An encoder rides on the end of a motor shaft, and something must keep its case from turning while the case follows the shaft's run-out of up to 0.05 mm. The case weighs 85 g, is 37 mm across and has two M3 threads 30 mm apart on the vertical; the motor's end face has two M3 threads 48 mm apart on the horizontal. A 14 mm shaft shoulder passes through a 38 mm hole in the middle of that face, which also has room for the heads of the case's screws, and the faces stand 1.3 mm apart with 0.5 mm washers on both sides. The case should not resonate about the shaft below 500 Hz at up to 105 °C, in 6,000 motors a year.

The washers leave 0.3 mm, so the plate is that thick. It is pierced and blanked from hard stainless 301 strip, which springs and doesn't rust.

Four links, each 0.7 mm wide and 30 mm long, form a square. Two opposite sides are held at their middles by ears on the motor, the other two by the encoder. When the case shifts sideways, the thin links bend. When it tries to turn, they would have to stretch, because diagonal spokes tie the corners to a stiff ring in the middle.

I estimate 460 N m per radian about the shaft. With 1.7 × 10⁻⁵ kg m² of case that gives √(460 / 1.7 × 10⁻⁵) / 2π = 830 Hz, to be tested. Sideways it is about 90 N/mm, so the run-out costs the encoder's bearings 4.5 N. The ring's 15 mm bore clears the shaft shoulder by 0.5 mm.

The part in FreeCAD (millimetres):

```python
"""Torque plate. A square of thin links: two sides are held by the ears, two by the encoder, and a spoked ring joins the corners.

It is stiff round the axis (460 N m a radian), and soft across it (90 N/mm) and softer still along it, so that the encoder's case follows the shaft."""

import FreeCAD as App
import Part
from FreeCAD import Vector
from math import cos, radians, sin

PLATFORM_PCD = 48
ENCODER_PCD = 30
PLATE_T, PLATE_D, PLATE_EAR_W, PLATE_NECK_W, PLATE_PAD_D = 0.3, (15, 22.6), 8, 5, 6
PLATE_LINK_W, PLATE_SPOKE_W, PLATE_ROOT_R = 0.7, 3.5, 0.3
BOARD_HOLE_D = 3.2

ORIGIN, Z = Vector(0, 0, 0), Vector(0, 0, 1)


def polar(radius, angle):
    return radius * cos(radians(angle)), radius * sin(radians(angle))


def hole_circle(diameter, count, start=0):
    return [polar(diameter / 2, start + k * 360 / count) for k in range(count)]


PLATE_SCREWS = hole_circle(PLATFORM_PCD, 2)
ENCODER_SCREWS = hole_circle(ENCODER_PCD, 2, 90)


def block(length, width):
    return Part.makeBox(length, width, PLATE_T, Vector(-length / 2, -width / 2, 0))


def disc(diameter, x=0, y=0):
    return Part.makeCylinder(diameter / 2, PLATE_T, Vector(x, y, 0))


def sharp_corners(shape):
    # the upright edges are the only ones centred at half the thickness
    return [e for e in shape.Edges if abs(e.CenterOfMass.z - PLATE_T / 2) < 1e-4]


half = ENCODER_PCD / 2
square = block(2 * half + PLATE_LINK_W, 2 * half + PLATE_LINK_W)
links = square.cut(block(2 * half - PLATE_LINK_W, 2 * half - PLATE_LINK_W))

spoke = block(4 * half, PLATE_SPOKE_W)
spokes = spoke.rotated(ORIGIN, Z, 45).fuse(spoke.rotated(ORIGIN, Z, -45)).common(square)

# the seams of the round parts lie inside the spokes, links and necks
ring = disc(PLATE_D[1]).rotated(ORIGIN, Z, 45)
pads = [disc(PLATE_PAD_D, x, y) for x, y in ENCODER_SCREWS]
ear = disc(PLATE_EAR_W, -PLATFORM_PCD / 2, 0)
neck = Part.makeBox(PLATFORM_PCD / 2 - half, PLATE_NECK_W, PLATE_T,
                    Vector(-PLATFORM_PCD / 2, -PLATE_NECK_W / 2, 0))
ears = [s.rotated(ORIGIN, Z, angle) for angle in (0, 180) for s in (ear, neck)]

plate = links.multiFuse([spokes, ring] + pads + ears).removeSplitter().Solids[0]
plate = plate.makeFillet(PLATE_ROOT_R, sharp_corners(plate))

holes = [disc(PLATE_D[0])]
holes += [disc(BOARD_HOLE_D, x, y) for x, y in PLATE_SCREWS + ENCODER_SCREWS]
plate = plate.cut(holes)

result = plate
Part.show(result)
```
